This part closes a gear chamber from below, under a diving robot's joint, and holds the joint's lower pivot. The datum is the chamber's mouth on the joint axis; z is up into the chamber, y ahead, in mm.

- Chamber: 34 bore, flat face round its mouth.
- O-ring: 31.5 × 1.5.
- Two M3 countersunk screws at (x,y) = (±26.5, 2).
- Pivot: 6 mm pin from below, its tip at z = 5. It turns in a flanged bush of 8 outside diameter, 5 long under its flange; the flange seats at z = −3.
- End stop: a 6 mm pin, 17 behind the axis, its tip at z = −0.5 and chamfered by 0.6. It swings with the joint and must be stopped at ±53° against 5.7 N m.
- A cable sweeps past with its upper edge at z = −6.5. Nothing may catch it.
- Fresh water, 30 kPa.
- Two a year.

One small part has to seal, guide a pivot and stop the joint. Acetal suits all three: it is stable in water, machines cleanly and bears the stop pin. I mill it from solid.

A 33.9 mm spigot enters the chamber by 8 mm. Its groove is 31.7 mm in diameter, which leaves 1.15 mm for the 1.5 mm O-ring and squeezes it by 23%.

The bush's bore is blind. It ends 2.5 mm below the spigot's top, so the pivot needs no seal of its own.

The stop pin runs in a curved slot 6.6 mm wide on the wet side of the O-ring. At the ends it meets 5.7 N m / 17 mm = 335 N. The pin reaches 2.5 mm into the slot, but its chamfer leaves 1.9 mm to bear. Over 6 × 1.9 mm that is 29 MPa, which acetal takes, as it yields at about 65 MPa.

The flange is 3 mm thick, with two ears for the screws. Countersinks of 6.9 mm keep their heads from catching the cable, 3.5 mm below.

The model, in build123d:

```python
"""Well lid."""

import math
from build123d import *

LEAD_IN = 0.5
SHAFT_D = 6
STOP_SWING = 53
STOP_R = 17
STOP_SLOT_PLAY = 0.3
STOP_SLOT_DEEP = 3.5
M3_HOLE = 3.4
WELL_D = 34
LID_R, LID_T, LID_SPIGOT, LID_PLAY = 23, 3, 8, 0.05
LID_SCREWS = [(-26.5, 2), (26.5, 2)]
LID_EAR_R = 5
LID_SINK = 6.9
LID_GROOVE_D = 31.7
LID_GROOVE_W = 2
LID_GROOVE_Z = 2
BUSH_D = 8
BUSH_FLANGE_T = 1
BUSH_L = 6
BUSH_DEEP = BUSH_L - BUSH_FLANGE_T + 0.5


def under(x, y, z):
    return Location((x, y, z), (180, 0, 0))


def bore(*steps):
    """The room of a stepped bore (diameter, depth) down from z = 0, with a lead-in at its mouth."""
    points, above = [(0, 0), (steps[0][0] / 2 + LEAD_IN, 0)], LEAD_IN
    for diameter, depth in steps:
        points += [(diameter / 2, -above), (diameter / 2, -depth)]
        above = depth
    return turned(*points, (0, -above))


def turned(*points):
    """A solid of revolution about z through (radius, z)."""
    with BuildPart() as part:
        with BuildSketch(Plane.XZ):
            Polygon(*points, align=None)
        revolve(axis=Axis.Z)
    return part.part


def lid_outline():
    """A disc with two ears, whose flanks run tangent to both."""
    with BuildSketch() as outline:
        Circle(LID_R)
        for x, y in LID_SCREWS:
            toward, open_by = math.atan2(y, x), math.acos((LID_R - LID_EAR_R) / math.hypot(x, y))
            a, b = (Vector(math.cos(toward + turn), math.sin(toward + turn)) for turn in (-open_by, open_by))
            Polygon(a * LID_R, Vector(x, y) + a * LID_EAR_R, Vector(x, y) + b * LID_EAR_R, b * LID_R, align=None)
        with Locations(*LID_SCREWS):
            Circle(LID_EAR_R)
    return outline.face()


def stop_arc():
    """Middle of the slot for the stop pin, which takes up the play at either end."""
    half = STOP_SWING - math.degrees(STOP_SLOT_PLAY / STOP_R)
    with BuildLine() as arc:
        CenterArc((0, 0), STOP_R, 270 - half, 2 * half)
    return arc.edge()


def stop_slot():
    with BuildSketch() as slot:
        SlotArc(stop_arc(), SHAFT_D + 2 * STOP_SLOT_PLAY)
    return slot.face()


with BuildPart() as lid:
    extrude(lid_outline(), -LID_T)
    add(turned((0, 0), (WELL_D / 2 - LID_PLAY, 0), (WELL_D / 2 - LID_PLAY, LID_SPIGOT - LEAD_IN), (WELL_D / 2 - LID_PLAY - LEAD_IN, LID_SPIGOT), (0, LID_SPIGOT)))
    with BuildSketch(Plane.XY.offset(LID_GROOVE_Z)):
        Circle(LID_R)
        Circle(LID_GROOVE_D / 2, mode=Mode.SUBTRACT)
    extrude(amount=LID_GROOVE_W, mode=Mode.SUBTRACT)
    extrude(Pos(0, 0, -LID_T) * stop_slot(), STOP_SLOT_DEEP, dir=(0, 0, 1), mode=Mode.SUBTRACT)
    with Locations([under(x, y, -LID_T) for x, y in LID_SCREWS]):
        CounterSinkHole(M3_HOLE / 2, LID_SINK / 2, counter_sink_angle=90)
    add(under(0, 0, -LID_T) * bore((BUSH_D, LID_T + BUSH_DEEP)), mode=Mode.SUBTRACT)

result = lid.part
```
